Please design the upper block of a small pneumatic gripper: cylinder above, bolting face on top. Datum: centre of its seating face, z up, front at y −15.

The body below is 42 x 30, with a notch 28.6 wide whose floor is z 0 and whose lands are at z 5. It offers M3 threads on 35 x 9, and 4.98 sleeves at (−17.5, −11) and (17.5, 11), standing to z 7.8. Face seals lie in its notch floor. Opening air rises at (−11.5, −10.5), closing air at (11.5, 10.5). A third air drilling, at (11.5, −10.5), ends under a seal too, and your block must cap it.

The oval piston is 24.6 x 18.6, its ring made for a 25 x 19 bore; its crown reaches z 17. Switches, 4 mm round, run upright at x ±2.5, y −13.4.

The top, no higher than z 28, needs M4 on 35 x 22 with 6 H7 seats above the sleeves, and M3 air at (±11.3, 9.3), left opening. Dry air, 6.5 bar; 1,500 a year. A loaded spring sits inside, so warn people.

Pressure is modest here; a wearing bore and one true joint matter more. I mill the block from 7075-T6 bar, hard anodise it and polish the bore to Ra 0.4 for the piston ring. The bore is 17.5 mm deep, 0.5 mm beyond the crown, with a 30° lead-in for the ring.

The tongue is 27.8 mm wide and 5.15 mm high. It seats on the notch floor and leaves 0.15 mm over the lands, so the body's groove depth alone sets the seal squeeze. Counterbores 12 mm deep bring the M3 heads down to 3.85 mm of metal above the lands, so short screws do.

Round undercuts 1.5 mm high lead the opening air from its riser and its top port into the bore above the piston. The switch slots leave 1.8 mm of wall to the bore, and the left one 0.9 mm to the riser's undercut, which is enough for 6.5 bar over a height of 1.5 mm. The warning triangle is cut 0.15 mm into the top, where it can't peel off.

The model, in build123d:

```python
"""Spring housing."""

from math import cos, hypot, radians, tan
from build123d import *

TAP_DRILL = {2: 1.6, 2.5: 2.05, 3: 2.5, 4: 3.3, 5: 4.2}
M3_CLEAR = 3.4
M3_COUNTERBORE = 6
EDGE, UPRIGHT_EDGE = 0.15, 0.2  # broken edges and hole mouths
LEAD_IN, DRILL_ANGLE = 0.3, 118
WIDTH = 30
CYLINDER_L = 42
NOTCH_DEPTH = 5
BORE_L, BORE_W = 25, 19
OVAL_X = (BORE_L - BORE_W) / 2
BORE_DEPTH = 17.5
BORE_LEAD_ANGLE = 30
BORE_LEAD_L = LEAD_IN / tan(radians(BORE_LEAD_ANGLE))
HOUSING_H, TONGUE_L = 21, 27.8
LAND_GAP = 0.15  # the housing seats on its tongue, which closes the seal grooves
TONGUE_H = NOTCH_DEPTH + LAND_GAP
SCREW_PITCH_Y = 9
SCREW_SEAT_DEPTH = 12
SIGN_SIDE, SIGN_BASE_Y, SIGN_DEPTH, SIGN_LINE = 15, -5, 0.15, 0.34  # warning of the loaded spring
COIL_W, COIL_BASE_Y, COIL_PITCH, COIL_TURNS = 3.8, -2.7, 1, 3
COIL_PLATE_W, COIL_GUIDE_W, COIL_PLATE_Y = 6.2, 6.8, (-3.3, 0.9)
SIGN_TRIANGLE = [(-SIGN_SIDE / 2, SIGN_BASE_Y), (SIGN_SIDE / 2, SIGN_BASE_Y), (0, SIGN_BASE_Y + SIGN_SIDE * cos(radians(30)))]
SIGN_COIL = [((-1) ** k * COIL_W / 2, COIL_BASE_Y + k * COIL_PITCH / 2) for k in range(2 * COIL_TURNS + 1)]
SIGN_GUIDES = [[(s * COIL_GUIDE_W / 2, COIL_BASE_Y + k * COIL_PITCH) for k in (0, COIL_TURNS)] for s in (-1, 1)]
SIGN_PLATES = [[(s * COIL_PLATE_W / 2, y) for s in (-1, 1)] for y in COIL_PLATE_Y]
SIGN_ALERT = [[(0, y) for y in stroke] for stroke in ((2, 2.3), (3.1, 6))]
SIGN_STROKES = [SIGN_TRIANGLE + SIGN_TRIANGLE[:1], SIGN_COIL, *SIGN_GUIDES, *SIGN_PLATES, *SIGN_ALERT]
MOUNT_X, MOUNT_Y, MOUNT_THREAD = 35, 22, 11
SEAT_D, SEAT_DEPTH = 6, 3
INNER_SEAT_D = 5
DIRECT_X, DIRECT_Y = 11.3, 9.3
PLUG_THREAD, DIRECT_DRILL = 4.2, 7
AIR_D, TRANSFER_X, TRANSFER_Y = 2, 11.5, 10.5
UNDERCUT_D, UNDERCUT_H, UNDERCUT_SHORT = 13, 1.5, 0.4  # leads from a drilling into the bore
SLOT_PITCH = 5
SLOT_D = 4.2
SLOT_MOUTH = 3.4
SLOT_SUNK = 1.6
SLOT_Y = SLOT_SUNK - WIDTH / 2


def four(length, width):
    """Corners of a centred rectangular pattern, counter-clockwise."""
    return [(sx * length / 2, sy * width / 2) for sx, sy in ((-1, -1), (1, -1), (1, 1), (-1, 1))]


def bevelled(length, width, along, across):
    """Corners of a centred rectangle with bevelled corners, counter-clockwise."""
    x, y = length / 2, width / 2
    return [(s * u, s * v) for s in (1, -1) for u, v in ((along - x, -y), (x - along, -y), (x, across - y), (x, y - across))]


CYLINDER_OUTLINE = bevelled(CYLINDER_L, WIDTH, UPRIGHT_EDGE, UPRIGHT_EDGE)
MOUNT_HOLES = four(MOUNT_X, MOUNT_Y)
SEAT_HOLES = MOUNT_HOLES[0::2]
SCREW_HOLES = four(MOUNT_X, SCREW_PITCH_Y)
SLOTS = [(s * SLOT_PITCH / 2, SLOT_Y) for s in (-1, 1)]
DIRECT_A, DIRECT_B = DIRECT_PORTS = [(-DIRECT_X, DIRECT_Y), (DIRECT_X, DIRECT_Y)]
RISER_A, DROP_B, RISER_B = TRANSFERS = [(-TRANSFER_X, -TRANSFER_Y), (TRANSFER_X, -TRANSFER_Y), (TRANSFER_X, TRANSFER_Y)]
STANDING = (Align.CENTER, Align.CENTER, Align.MIN)
HANGING = (Align.CENTER, Align.CENTER, Align.MAX)


def above(z, points):
    """Places for holes that enter from above at height z."""
    return [Location((x, y, z)) for x, y in points]


def below(z, points):
    """Places for holes that enter from below at height z."""
    return [Location((x, y, z), (180, 0, 0)) for x, y in points]


def drill_point(d, angle=DRILL_ANGLE):
    return d / 2 / tan(radians(angle / 2))


def holes(places, d, depth, mouth=EDGE):
    """Holes with a chamfered mouth."""
    with Locations(*places):
        Cylinder(d / 2, depth, align=HANGING, mode=Mode.SUBTRACT)
        if mouth:
            Cone(d / 2, d / 2 + mouth, mouth, align=HANGING, mode=Mode.SUBTRACT)


def drilled(places, d, depth):
    """Blind holes that end in the drill's point."""
    holes(places, d, depth, mouth=0)
    with Locations(*places), Locations((0, 0, -depth)):
        Cone(0, d / 2, drill_point(d), align=HANGING, mode=Mode.SUBTRACT)


def tapped(places, size, thread, drill, mouth=EDGE):
    """Metric tapped holes, with the tap drill running on below the thread."""
    holes(places, size, thread, mouth)
    drilled(places, TAP_DRILL[size], drill)


def oval(z, grow=0):
    """The cylinder's outline at height z, grown all round."""
    with BuildSketch(Plane.XY.offset(z)) as outline:
        SlotOverall(BORE_L + 2 * grow, BORE_W + 2 * grow)
    return outline.sketch


def undercut_centre(drilling):
    """Centre of the round undercut that reaches from the bore into an air drilling, just short of its axis."""
    x, y = drilling
    end = OVAL_X if x > 0 else -OVAL_X
    share = 1 - (UNDERCUT_D / 2 + UNDERCUT_SHORT) / hypot(x - end, y)
    return end + (x - end) * share, y * share


def sensor_slots(z):
    """Section of both C-slots at height z."""
    with BuildSketch(Plane.XY.offset(z)) as section:
        with Locations(*SLOTS):
            Circle(SLOT_D / 2)
            Rectangle(SLOT_MOUTH, SLOT_D, align=(Align.CENTER, Align.MAX))
    return section.sketch


with BuildPart() as housing:
    # Block, and the tongue that reaches between the body's lands
    with BuildSketch(Plane.XY.offset(TONGUE_H)):
        Polygon(*CYLINDER_OUTLINE, align=None)
    extrude(amount=HOUSING_H - TONGUE_H)
    chamfer(housing.edges().group_by(Axis.Z)[-1], EDGE)
    Box(TONGUE_L, WIDTH, TONGUE_H, align=STANDING)
    extrude(sensor_slots(0), amount=HOUSING_H, mode=Mode.SUBTRACT)
    holes(above(HOUSING_H, SLOTS), SLOT_D, EDGE)

    # Cylinder bore, polished to Ra 0.4, with a lead-in for the quad ring
    extrude(oval(0), amount=BORE_DEPTH, mode=Mode.SUBTRACT)
    extrude(oval(0, LEAD_IN), amount=BORE_LEAD_L, taper=BORE_LEAD_ANGLE, mode=Mode.SUBTRACT)

    # Mounting threads, sleeve seats and housing screws
    tapped(above(HOUSING_H, MOUNT_HOLES), 4, MOUNT_THREAD, HOUSING_H)
    holes(above(HOUSING_H, SEAT_HOLES), SEAT_D, SEAT_DEPTH)
    holes(below(TONGUE_H, SEAT_HOLES), INNER_SEAT_D, SEAT_DEPTH)
    holes(above(HOUSING_H, SCREW_HOLES), M3_COUNTERBORE, SCREW_SEAT_DEPTH)
    holes(above(HOUSING_H, SCREW_HOLES), M3_CLEAR, HOUSING_H, mouth=0)

    # Direct ports
    tapped(above(HOUSING_H, DIRECT_PORTS), 3, PLUG_THREAD, DIRECT_DRILL, mouth=0)

    # Risers, and the undercuts that lead the opening air above the piston
    holes(below(0, [RISER_A]), AIR_D, BORE_DEPTH, mouth=0)
    holes(below(0, [RISER_B]), AIR_D, BORE_DEPTH - UNDERCUT_H, mouth=0)
    with Locations(*above(BORE_DEPTH, map(undercut_centre, (RISER_A, DIRECT_A)))):
        Cylinder(UNDERCUT_D / 2, UNDERCUT_H, align=HANGING, mode=Mode.SUBTRACT)

    # V-cut warning triangle
    for stroke in SIGN_STROKES:
        for start, end in zip(stroke, stroke[1:]):
            with BuildSketch(Plane.XY.offset(HOUSING_H)):
                SlotCenterPoint((Vector(start) + Vector(end)) / 2, end, SIGN_LINE)
            extrude(amount=-SIGN_DEPTH, taper=45, mode=Mode.SUBTRACT)

result = housing.part
```
